A toy robot's eyes take their slow movement from its fast gearbox shaft, through this worm.

- Shaft: 2 mm steel, smooth here, 2,250 rpm.
- Wheel: a straight-toothed acetal gear of 36 teeth, module 0.5, 2 mm wide, with greased teeth. Its axis crosses at right angles, 12 mm from the shaft's. It should turn about once a second and needs about 2 mN m.
- Datum: the wheel's axis, measured along the shaft. A pinion's end face lies 10.2 mm away and must set the worm's position.
- A gate mark on that face stands up to 0.5 mm proud, from 1.6 mm radius outward.
- On the other side the worm runs in a pocket 8.2 mm across, which ends 4.15 mm from the datum.
- 60,000 a year.

From 2,250 rpm to about 62 rpm is 36 to 1, so the worm has a single start. The 36-tooth wheel has a pitch radius of 9 mm, which leaves 3 mm for the worm: 6 mm pitch diameter and 7 mm outside, inside the pocket. Its lead angle is under 5 degrees, shallow enough for a straight-toothed wheel.

The thread is 8 mm long. A sleeve continues to the pinion and stops the press there, so no gauge is needed. Its last 0.7 mm is a nose only 3 mm across, which clears the gate mark.

Only the threaded length grips the shaft, at 1.95 mm; the sleeve is loose and slides on easily. Acetal suits the sliding teeth as long as they are greased: dry, it wears and squeaks against the wheel's acetal. The mould parts through the axis, so nothing has to be unscrewed, and a small collar on the sleeve takes the gate away from the thread.

The part in build123d (millimetres):

```python
"""Worm."""

import functools
import math
from build123d import *

ADD = Mode.ADD
CUT = Mode.SUBTRACT
DRAFT = 0.6
GATE_ROOM = 0.7  # between a gate's scar and what passes it
LEVER_R = 14.0
MODULE = 0.5
PINION_L = 7.6
WORM_D = 6.0
WORM_L = 8.0
WORM_COLLAR_Z = 6.5
PIN_TIGHT = 1.95
PIN_RUN = 2.1
JOURNAL_D = 3.0
SPLIT_X = -LEVER_R


def slope(height, angle=DRAFT):
    return abs(height) * math.tan(math.radians(angle))


def peg(spots, d, root, tip, mode=ADD, plane=Plane.XY, draft=DRAFT):
    """Round bosses or cored holes, d across at the tip and wider toward the root."""
    radii = [d / 2 + slope(tip - root, draft), d / 2][:: 1 if tip > root else -1]
    with Locations(*(plane.location * Pos(*spot, (root + tip) / 2) for spot in spots)):
        Cone(*radii, abs(tip - root), mode=mode) if draft else Cylinder(d / 2, abs(tip - root), mode=mode)


def turned(profile, mode=ADD, plane=Plane.XY, rounds=()):
    """A body of revolution from (radius, height) points; rounds: (point's number, radius)."""
    with BuildSketch() as section:
        Polygon(*profile, align=None)
        for k, radius in rounds:
            fillet(section.vertices().sort_by_distance(profile[k])[0], radius)
    revolve(plane.location * Plane.XZ.location * section.sketch, Axis(plane.origin, plane.z_dir), mode=mode)


def polygon(points, radius=0.0):
    with BuildSketch() as outline:
        Polygon(*points, align=None)
        if radius:
            fillet(outline.vertices(), radius)
    return outline.sketch


@functools.cache
def make_worm():
    """One start, right-handed; at z = 0 and at each lead the groove lies toward +x.
    Its sleeve has a collar for the gate, and stops on the pinion with a nose that clears the pinion's gate."""
    lead, pitch_r, end = math.pi * MODULE, WORM_D / 2, -SPLIT_X - PINION_L / 2
    wide = lambda r: lead / 4 + 0.1 + (r - pitch_r) * math.tan(math.radians(20))
    root, out = pitch_r - 1.25 * MODULE, pitch_r + MODULE + 0.1
    with BuildPart() as groove:
        section = Plane.XZ.location * polygon([(root, -wide(root)), (out, -wide(out)), (out, wide(out)), (root, wide(root))])
        sweep(section, Edge.make_helix(lead, lead, pitch_r), is_frenet=True)
    with BuildPart() as p:
        with Locations(Rot(0, 0, 90)):
            Cylinder(pitch_r + MODULE, WORM_L)
        chamfer(p.edges().filter_by(GeomType.CIRCLE), 1.2)
        for k in range(-3, 3):
            add(Pos(0, 0, k * lead) * groove.part, mode=CUT)
        peg([(0, 0)], 3.8, WORM_L / 2, end - GATE_ROOM, draft=0)
        peg([(0, 0)], JOURNAL_D, end - GATE_ROOM, end, draft=0)
        turned([(r, WORM_COLLAR_Z + s * half) for r, half, s in ((0, 0.7, -1), (pitch_r + MODULE, 0.5, -1), (pitch_r + MODULE, 0.5, 1), (0, 0.7, 1))])
        turned([(0, -WORM_L / 2), (PIN_TIGHT / 2, -WORM_L / 2), (PIN_TIGHT / 2, WORM_L / 2), (PIN_RUN / 2 - 0.03, WORM_L / 2 + 0.5), (PIN_RUN / 2 + 0.03, end - 0.2), (PIN_RUN / 2 + 0.13, end), (0, end)], CUT)
    return p.part


result = make_worm()
```
